A drone's camera unit slides in from the nose and is fixed by hand. It rests on one foot at each side; design the foot. Datum: the aircraft's middle, nose toward −y, left side shown. The right foot mirrors it.

The foot lies on the body's plate. M4 thumb screws come up at (176, −203) and (200, −116), ending 4.1 mm above that plate. A separate locating pin with a 3 mm shank must be carried at (182, −144). Four rubber balls clip in at (209, −138), (209, −162), (182, −187) and (182, −101), with 8 mm necks for 1.5 mm sheet. Their 13 mm lips hang 2 mm below the foot, in 14 mm holes in the plate.

An arm tube's flank runs through (209.6, −85.3) and (226.0, −110.4). The foot should meet it so that the unit stops and centres itself. Moving parts swing inside x = 165.

Each foot carries about 21 N at full thrust. Dry outdoor use, 80 feet a year.

The balls' necks call for 1.5 mm sheet, and the thumb screws need a thread deeper than that. I use 1.52 mm 5052-H32, soft enough to press clinch nuts into, so the 5.4 mm holes at the screws take M4 nuts that can't be lost in a field.

One edge, about 26 mm long, runs parallel to the arm's flank with 0.5 mm of play. The two sides together form a wedge that finds the middle as the unit slides home. The pin's shank is riveted in a 3.1 mm hole.

The inner edge stays at x = 168, clear of the swinging parts. Nothing is bent, so the same laser-cut blank, turned over, serves the other side; only the nuts and pin go in from the opposite face. It is anodised.

The part in build123d (millimetres):

```python
"""Gimbal shoe."""

from build123d import *

TUBE = 20
SHEET = 1.52
SPAN = 474
FRONT_ANGLE, REAR_ANGLE = 57, 53
DAMPER_HOLE = 8
DAMPERS = [(209, -138), (209, -162), (182, -187), (182, -101)]
THUMBS, CLINCH_HOLE = [(176, -203), (200, -116)], 5.4
SHOE_PIN = (182, -144)
RIVET_D = 3
SHOE_GUIDE, SHOE_GUIDE_PLAY = (470, 440), 0.5  # between these places a shoe's edge lies along its front arm: the two arms are a V that centres and stops the gimbal
SHOE_OUTLINE = [(220, -134, 8), (220, -171, 8), (178, -212, 5), (168, -212, 4), (168, -90, 5)]
UP = (0, 0, 1)


def rounded(corners):
    """A polygon of corners (x, y, radius)."""
    with BuildSketch() as outline:
        Polygon(*[corner[:2] for corner in corners], align=None)
        for x, y, radius in corners:
            fillet(outline.vertices().sort_by_distance((x, y, 0))[0], radius)
    return outline.sketch


def holes(points, d):
    with Locations(*points):
        Circle(d / 2, mode=Mode.SUBTRACT)


ROTORS = [(-1, -1), (1, 1), (1, -1), (-1, 1)]
ARMS = [Location((sx * SPAN, sy * SPAN, 0), -sy * (90 + sx * (90 - (FRONT_ANGLE if sy < 0 else REAR_ANGLE)))) for sx, sy in ROTORS]
GUIDE_POINTS = [tuple((ARMS[2] * Pos(along, TUBE / 2 + SHOE_GUIDE_PLAY)).position)[:2] for along in SHOE_GUIDE]
clinch_hole = CLINCH_HOLE

with BuildPart() as shoe:
    with BuildSketch():
        add(rounded([*SHOE_OUTLINE, *[(x, y, 4) for x, y in GUIDE_POINTS]]))
        holes(DAMPERS, DAMPER_HOLE)
        holes(THUMBS, clinch_hole)
        holes([SHOE_PIN], RIVET_D + 0.1)
    extrude(amount=SHEET, dir=UP)

result = shoe.part
```
